An optical sensor on a robot has its electronics in a pocket that opens to one side. This part closes the pocket and comes off for repair. Datum: the case's upper inner corner, x along the top, z down.

- The case's side face has corners at (0, 0), (100, 0), (100, 48), (72, 48), (6, 114) and (0, 114). The inward corner has a 10.5 mm radius, the three lower outward ones 2 mm.
- M3 threads, 5.5 mm deep, at (3.5, 5), (50, 5), (96.5, 5), (96.5, 43), (66, 45), (20, 91.5), (5, 106) and (3.5, 52).
- A 1.5 mm rubber cord lies in a groove 1.15 mm deep between pocket and threads. The lid must press it flush.
- Room outside the side face: 3 mm, plus screw heads.
- Above: a bracket's flat underside is bolted down onto the case's top, at z = 0. It reaches out over the lid's upper edge along its whole length, and must lie flat on the case.
- IP54. The wrist carries it, so keep it light.
- Yearly need: 1,000.

The groove is in the case, so the lid can stay a flat sheet with no machining. Except at the top, it follows the case's edge, which leaves no lip to catch on.

At 2 mm thick it fits the 3 mm of room and weighs about 40 g. An M3 × 6 screw then has 4 mm in the case, clear of the thread's end. The eight holes are 3.4 mm, so small errors between laser-cut holes and tapped ones do not matter; nothing is located by the lid.

The upper edge is the exception. The holes let the lid sit (3.4 - 3) / 2 = 0.2 mm high, and an edge level with the case's top would then hold the bracket off the case and tilt the sensor. So the upper edge is set back by 0.5 mm, to z = 0.5. With the lid at its highest, that leaves 0.3 mm for the errors of the cut and for the coating.

5052-H32 cuts cleanly as sheet and resists corrosion. Powder coating covers the cut edges too. Outline and holes come from a single laser cut, with no tool to pay for.

The weak place is the sloping edge, where the screws are 65 mm apart. The cord pushes the sheet outward most there, so that stretch is the one to watch in the splash test.

CAD program (build123d, mm):

```python
"""Sensor lid.

The origin lies on the axis of the robot's tool flange, and Z runs up, against the brief's z.
The brief's datum corner is at x = 26, z = -102.2. The lid fills y = -27 to -25, with its outer face toward -Y.
"""

from build123d import *

TOOL_FACE = 92.2
CLEARANCE = {3: 3.4, 4: 4.5, 5: 5.5, 6: 6.6, 8: 9.0}
BRACKET_T = 12
BRACKET_RECESS = 2
BRACKET_TOP = -TOOL_FACE + BRACKET_RECESS
CASE_TOP = BRACKET_TOP - BRACKET_T
CASE_FROM, CASE_TO, CASE_HALF, CASE_DEEP, CASE_SHALLOW, CASE_TOE = 26, 126, 27, 114, 48, 6
CASE_SLANT = CASE_FROM + CASE_TOE + CASE_DEEP - CASE_SHALLOW  # where the 45 degree face ends
LID_T = 2
LID_GAP = 0.5  # from the lid's upper edge to the bracket, as the lid can sit 0.2 high in its holes
LID_SCREWS = [(29.5, -5), (76, -5), (122.5, -5), (122.5, -43), (92, -45), (46, -91.5), (31, -106), (29.5, -52)]  # below the case's top


def side_plane(y):
    """The case's side view: x along the bracket, then z below the case's top; its normal is -Y."""
    return Plane((0, y, CASE_TOP), x_dir=(1, 0, 0), z_dir=(0, -1, 0))


def case_sketch(y=0.0):
    with BuildSketch(side_plane(y)) as side:
        Polygon((CASE_FROM, 0), (CASE_FROM, -CASE_DEEP), (CASE_FROM + CASE_TOE, -CASE_DEEP), (CASE_SLANT, -CASE_SHALLOW), (CASE_TO, -CASE_SHALLOW),
                (CASE_TO, 0), align=None)
        fillet([v for v in side.vertices() if v.Y < -1 and abs(v.X - CASE_SLANT) > 1], 2)
        fillet([v for v in side.vertices() if abs(v.X - CASE_SLANT) < 0.1], 10.5)
    return side.sketch


LID_Y = LID_T - CASE_HALF


def lid_screws(y):
    return [side_plane(y).location * Pos(*at) for at in LID_SCREWS]


with BuildPart() as piece:
    extrude(case_sketch(LID_Y), LID_T)
    split(bisect_by=Plane.XY.offset(CASE_TOP - LID_GAP), keep=Keep.BOTTOM)
    with Locations(lid_screws(-CASE_HALF)):
        Hole(CLEARANCE[3] / 2)

result = piece.part
```
